- The larger gear of the first reduction in a robot's forearm-roll drive.
- Datum: lower face of the shaft's bearing, z = 0, counted downward.
- Shaft: 14 mm seat, 19 mm long, with a 5 × 12 mm key and an M12 nut at its end. The bearing's inner ring, 25 mm outside, is clamped through the gear.
- A retaining plate with a 33 mm hole, and its screw heads, fill the room round the shaft down to z = 7.5.
- Motor pinion: 21 teeth, module 1, cut 0.025 mm thin, axis 42 mm away, teeth from z = 7.5 to 20.5. Play in its mounting can bring it 0.035 mm nearer.
- Room: a 70 mm round pocket.
- Torque: 5.5 N m peak, reversing, at up to 1,670 rpm, in oil.
- Teeth can't be finished after hardening, yet must not bind.
- 1,500 a year.

A centre distance of 42 mm with a 21-tooth pinion of module 1 gives 2 × 42 − 21 = 63 teeth, a 3 : 1 reduction. The tips reach 65 mm, 2.5 mm clear of the pocket all round.

The toothed rim runs from z = 9 to 19. That is 1.5 mm below the screw heads and inside the pinion's width at both ends. Above it, a hub of 23 mm passes through the retaining plate's hole and presses on the bearing's inner ring, so the nut clamps gear and bearing together.

The tooth force is only 5.5 / 0.0315 ≈ 175 N on a 10 mm face. Reversing and long life still ask for hard flanks: 16MnCr5, hobbed and case-hardened. Hardening moves the teeth slightly, and nothing corrects them afterwards, so they are cut 0.1 mm thin. The pinion's 0.025 mm would be too little here: the pair would have 0.05 mm of backlash, but 0.035 mm of play in the mounting, some 0.02 mm of growth and 0.035 mm of runout can bring the teeth 0.09 mm closer, which takes 2 × tan 20° × 0.09 ≈ 0.066 mm. With 0.1 mm off this gear's teeth the pair has 0.125 mm, and about 0.06 mm is left at the tightest. The 14 mm bore has a keyway 5 mm wide and 2.3 mm deep along its whole length.

The part in FreeCAD (millimetres):

```python
"""J4 spur gear."""

import math
import FreeCAD as App
import Part
from FreeCAD import Vector

Z = Vector(0, 0, 1)

# the blank, turned about z from z = 0, with chamfered edges
hub, hub_end = 23, 9
bore, length = 14, 19
edge = 0.5

# the teeth
module, teeth = 1, 63
start, end = 9, 19
backlash = 0.1  # mounting play, growth in hardening and runout can take 0.066 of the pair's backlash
tip = module * (teeth + 2)

# DIN 6885 A
key_width, key_in_hub = 5, 2.3


def half_section():
    """The face that is revolved to the turned blank."""
    points = [
        (hub / 2 - edge, 0), (hub / 2, edge), (hub / 2, hub_end),
        (tip / 2 - edge, hub_end), (tip / 2, hub_end + edge), (tip / 2, length - edge), (tip / 2 - edge, length),
        (bore / 2 + edge, length), (bore / 2, length - edge), (bore / 2, edge), (bore / 2 + edge, 0),
    ]
    return Part.Face(Part.makePolygon([Vector(r, 0, z) for r, z in points + points[:1]]))


def flank(module, teeth, backlash, steps=6):
    """(radius, half angle of the tooth) from root to tip of a 20 degree involute."""
    pitch, pressure = module * teeth / 2, math.radians(20)
    base, root = pitch * math.cos(pressure), pitch - 1.25 * module
    half = (math.pi / 2 - backlash / module) / teeth + math.tan(pressure) - pressure
    radii = [root + 2.25 * module * k / steps for k in range(steps + 1)]
    return [(r, half - math.tan(a := math.acos(min(base / r, 1))) + a) for r in radii]


def spline(points):
    curve = Part.BSplineCurve()
    curve.interpolate(points)
    return curve.toShape()


def tooth_gaps():
    """The faces of all that the hob takes away; a tooth stands on +x."""
    line, gaps, step = flank(module, teeth, backlash), [], 2 * math.pi / teeth
    spot = lambda r, a: Vector(r * math.cos(a), r * math.sin(a), start)
    for k in range(teeth):
        down = [spot(r, k * step + a) for r, a in reversed(line)]
        up = [spot(r, (k + 1) * step - a) for r, a in line]
        beyond = spot(tip / 2 + module, (k + 0.5) * step)
        gaps.append(Part.Face(Part.Wire([
            spline(down),
            Part.makeLine(down[-1], up[0]),
            spline(up),
            Part.makeLine(up[-1], beyond),
            Part.makeLine(beyond, down[0]),
        ])))
    return gaps


blank = half_section().revolve(Vector(0, 0, 0), Z, 360)
# turn the seam into a tooth gap and the keyway, so that it splits no face
blank.rotate(Vector(0, 0, 0), Z, 180 / teeth)

gaps = [gap.extrude(Z * (end - start)) for gap in tooth_gaps()]
keyway = Part.makeBox(bore / 2 + key_in_hub, key_width, length, Vector(0, -key_width / 2, 0))

result = blank.cut(gaps + [keyway])
Part.show(result)
```
